- A pipe robot's strut pushes on a cross pin between two arm bars. One sleeve on each side of the strut keeps it in the middle of the pin.
- The pin is 11.96 mm across; the bars' inner faces are 50 mm apart.
- The strut's eye is 25 mm wide, with a bush flange on each side, 1 mm thick and 20 mm across.
- The eye swings on the pin and must never be pinched. The sleeve bears only chance side loads.
- Wet and muddy; 120 a year.

Between flange and bar there is 25 - 12.5 - 1 = 11.5 mm. I make the sleeve 11.25 mm long, which leaves 0.25 mm on each side, so the eye turns freely and wanders very little.

The bore is 12.1 mm, loose enough to slide along the pin by hand. The outside is 16 mm. That gives a wall of nearly 2 mm and an end face that lies well inside the 20 mm flange.

With so little load, 6061-T6 will do, and it adds hardly any weight. The sleeve is turned and parted off from bar. Small 0.3 mm chamfers on the outer edges take off the burr and leave most of the face to bear on the flange.

The model, in CadQuery:

```python
"""Pin sleeve."""

import cadquery as cq

NARROW = 25
STRUT_SQUARE = 25
SLEEVE_BORE = 12.1
PIN_EDGE = 0.3
PIN_SLEEVE = (16, NARROW - STRUT_SQUARE / 2 - 1.25)

d, length = PIN_SLEEVE

sleeve = (
    cq.Workplane("XY")
    .circle(d / 2)
    .extrude(length)
    .edges("%CIRCLE")
    .chamfer(PIN_EDGE)
    .faces(">Z")
    .workplane()
    .hole(SLEEVE_BORE)
)

result = sleeve
```
